A small gearmotor turns a water valve inside a pool robot through one pair of gears. This is the gear on the motor. Heights are from the motor's mounting face.

- Shaft: 4 mm, with two flats 3 mm apart from 11 mm up to its end at 22.5 mm.
- Driven gear: 52 teeth, module 1.5, 20 degrees, 48 mm from the shaft, between 18 and 22 mm up.
- A fixed boss ends 10 mm up; a fixed stop hangs over the shaft at 23 mm.
- Torque is 0.15 N m, and 0.28 N m when the valve meets its end stop.
- It runs submerged, unlubricated, in both directions.
- The shaft has no thread, so the gear goes on by hand press.
- Quantity: 30,000 a year.

Centre distance fixes the tooth count: 2 x 48/1.5 - 52 = 12. Moulded acetal runs wet without grease.

At the end stop the tooth force is 0.28/0.009 = 31 N. On the driven gear's 4 mm width that gives 31/(4 x 1.5 x 0.245) = 21 MPa, well within acetal's strength. The pinion's teeth are 5 mm wide and overlap the driven gear by 0.5 mm at each side, so small height errors cost no contact.

A 9 mm hub reaches down to the start of the flats, 1 mm above the boss. The bore is 2.96 mm across its flats, a light press on the shaft. If the pinion creeps upward, the stop catches it after 0.5 mm, before the teeth part.

A ring groove 3 mm deep between bore and teeth leaves walls of about 1.8 mm under the teeth and 1.9 to 2.5 mm round the bore in place of one thick lump, so the teeth shrink evenly.

The model, in build123d:

```python
"""Diverter pinion, built about its own axis with z up; the motor's mounting face lies at z = 160."""

import math
from functools import cache
from build123d import *

DRAFT = 0.7


def polar(radius, angle, centre=(0, 0)):
    return centre[0] + radius * math.cos(math.radians(angle)), centre[1] + radius * math.sin(math.radians(angle))


POT_Z = (112, 160)
COVER_Z = POT_Z[1] + 3
VALVE_MODULE = 1.5
VALVE_PINION_TEETH = 12
VALVE_HUB_Z = COVER_Z + 8
VALVE_Z = (178, 225.5)


def spot(axis, level, u, v):
    """A point at a level along an axis; u, v are the two other coordinates in the order x, y, z."""
    return Vector({"X": (level, u, v), "Y": (u, level, v), "Z": (u, v, level)}[axis])


def lean(length, draft=DRAFT):
    return abs(length) * math.tan(math.radians(draft))


def rect(u0, u1, v0, v1, r=0):
    return [(u0, v0, r), (u1, v0, r), (u1, v1, r), (u0, v1, r)]


def outline(axis, level, points, inset=0.0):
    """A closed wire through (u, v) or (u, v, corner radius), set in by inset."""
    flat = [Vector(p[0], p[1]) for p in points]
    sense = math.copysign(1, sum(a.cross(b).Z for a, b in zip(flat, flat[1:] + flat[:1])))
    corners = []
    for k, p in enumerate(flat):
        come, go = (p - flat[k - 1]).normalized(), (flat[(k + 1) % len(flat)] - p).normalized()
        turn = math.atan2(come.cross(go).Z, come.dot(go)) * sense
        tip = p + Vector(-come.Y - go.Y, come.X + go.X) * (sense * inset / (1 + come.dot(go)))
        r = max(points[k][2] - inset * math.copysign(1, turn), 0.2) if any(points[k][2:]) else 0
        back = r * math.tan(abs(turn) / 2)
        run = [tip - come * back, tip + (go - come).normalized() * (r / math.cos(turn / 2) - r), tip + go * back] if r else [tip]
        corners.append([spot(axis, level, q.X, q.Y) for q in run])
    edges = []
    for run, following in zip(corners, corners[1:] + corners[:1]):
        edges += [Edge.make_three_point_arc(*run)] if len(run) == 3 else []
        edges.append(Edge.make_line(run[-1], following[0]))
    return Wire(edges)


def prism(axis, root, end, points, draft=DRAFT, inset=0.0):
    """An outline extruded from root to end, narrowing by the draft."""
    first = outline(axis, root, points, inset)
    if not draft:
        return Solid.extrude(Face(first), spot(axis, end - root, 0, 0))
    return Solid.make_loft([first, outline(axis, end, points, inset + lean(end - root, draft))], ruled=True)


def turned(axis, centre, profile):
    """A profile of (radius, level) or (radius, level, corner radius) revolved about an axis."""
    points = [(level, centre[0] + r, *corner) if axis == "X" else (centre[0] + r, level, *corner) for r, level, *corner in profile]
    face = Face(outline("Y" if axis == "Z" else "Z", centre[1], points))
    return Solid.revolve(face, 360, Axis(spot(axis, 0, *centre), spot(axis, 1, 0, 0)))


def peg(axis, root, end, centre, d, draft=DRAFT):
    """A boss, pin or hole, d across at its root."""
    return turned(axis, centre, [(0, root), (d / 2, root), (d / 2 - lean(end - root, draft), end), (0, end)])


def cut(*solids):
    add(list(solids), mode=Mode.SUBTRACT, clean=False)


def gear(axis, root, end, teeth, module, phase, tip=1.0, foot=1.25, backlash=0.3, draft=0.55):
    """Involute teeth at 20 degrees, one of them at the angle phase; tip and foot in modules from the pitch circle."""
    pitch = module * teeth / 2
    base = pitch * math.cos(math.radians(20))

    def roll(r):
        angle = math.acos(min(base / r, 1))
        return math.tan(angle) - angle

    def section(level, thin):
        low, high = pitch - foot * module - thin, pitch + tip * module - thin
        start = max(low, base)
        half = lambda r: math.degrees((math.pi * module / 4 - backlash / 2 - 1.1 * thin) / pitch + roll(pitch) - roll(r))
        at = lambda r, k, side: spot(axis, level, *polar(r, phase + 360 * k / teeth + side * half(r)))
        edges = []
        for k in range(teeth):
            rising, falling = ([at(r, k, side) for r in (start, (start + high) / 2, high)] for side in (-1, 1))
            edges += [Edge.make_line(at(low, k, -1), rising[0])] if low < base else []
            edges += [Edge.make_three_point_arc(*rising), Edge.make_line(rising[2], falling[2]), Edge.make_three_point_arc(*falling[::-1])]
            edges += [Edge.make_line(falling[0], at(low, k, 1))] if low < base else []
            edges.append(Edge.make_line(at(low, k, 1), at(low, k + 1, -1)))
        return Wire(edges)

    return Solid.make_loft([section(root, 0), section(end, lean(end - root, draft))], ruled=True)


def flat_bore(axis, root, end, d, flat, draft=0.55, flats=1):
    """A round section with evenly spaced flats, the first on the +v side; it has these sizes at its end."""
    more = lean(end - root, draft)
    side = prism(axis, end, root, rect(-d, d, flat, d), draft)
    return peg(axis, root, end, (0, 0), d + 2 * more, draft).cut(*(side.rotate(getattr(Axis, axis), 360 * k / flats) for k in range(flats)))


@cache
def make_diverter_pinion():
    low = VALVE_Z[0]
    with BuildPart() as pinion:
        add(gear("Z", low - 0.5, low + 4.5, VALVE_PINION_TEETH, VALVE_MODULE, 90 + 180 / VALVE_PINION_TEETH, backlash=0.25, draft=0))
        add(peg("Z", low, VALVE_HUB_Z, (0, 0), 9))
        cut(flat_bore("Z", VALVE_HUB_Z - 1, low + 5, 3.96, 1.48, 0, 2), turned("Z", (0, 0), [(3.8, low + 5), (4, low + 1.5), (5.2, low + 1.5), (5.4, low + 5)]))
    return pinion.part


result = make_diverter_pinion()
```
